Each knee of a walking machine needs an adjustable stop that sets how straight the leg stands and meets a rubber plug, 20 mm across, when the lower leg swings forward. It screws into an upright M8 thread, 36 mm ahead of the knee axis, that runs through an aluminium block from 13 to 32 mm above that axis; with the knee straight, the plug's top lies 6 mm above it. The plug pushes up with as much as 1.57 kN. A technician sets and locks the stop from above with hand tools, and eight are needed a year.

The rubber should be pressed over its whole width, so the bolt has a flat 20 mm head, with a 1 mm rounded edge that will not cut the plug. The head is 4 mm thick; under the full load it bends with about 110 MPa where it meets the neck.

The 6.2 mm neck under the head gives the thread a run-out. It carries 1.57 kN on 30 mm², or 52 MPa, so free-turning 303 stainless is strong enough and needs no coating.

The 30 mm below the head covers 3 mm of free height, the 19 mm block, a 4 mm lock nut and 4 mm of tip. A slot in the tip, 1.5 mm wide, lets a screwdriver hold the setting while the nut is tightened. One turn moves the head 1.25 mm, which on a 36 mm lever is 2 degrees at the knee.

The part in build123d (millimetres):

```python
"""Stop bolt."""

from functools import cache
from build123d import *

EDGE = 0.5
STOP_BOLT, STOP_BOLT_LENGTH, STOP_BOLT_HEAD, STOP_BOLT_ROUND = 8, 30, 4, 1  # it sets the knee straight; its head covers the whole pad
STOP_RELIEF_D, STOP_RELIEF, STOP_SLOT, STOP_SLOT_DEPTH = 6.2, 3, 1.5, 2
KNEE_PAD = 20


def half_section(*points):
    """Half of a turned piece, as (radius, z) corners."""
    with BuildSketch(Plane.XZ) as section:
        Polygon(*points, align=None)
    return section.sketch


@cache
def make_stop_bolt():
    """A flat round head, and a slot in the tip by which it is set and held while its nut is locked.

    Drawn head up, with z = 0 at the back of the head; in the knee it is turned over, head down toward the plug.
    """
    r, h, n, tip = STOP_BOLT / 2, KNEE_PAD / 2, STOP_RELIEF_D / 2, -STOP_BOLT_LENGTH
    with BuildPart() as bolt:
        revolve(half_section((0, tip), (n, tip), (r, tip + r - n), (r, -STOP_RELIEF), (n, -STOP_RELIEF), (n, 0),
                             (h - EDGE, 0), (h, EDGE), (h, STOP_BOLT_HEAD), (0, STOP_BOLT_HEAD)), Axis.Z)
        fillet(bolt.edges().group_by(Axis.Z)[-1], STOP_BOLT_ROUND)
        with Locations((0, 0, tip)):
            Box(2 * STOP_BOLT, STOP_SLOT, 2 * STOP_SLOT_DEPTH, mode=Mode.SUBTRACT)
    return bolt.part


result = make_stop_bolt()
```
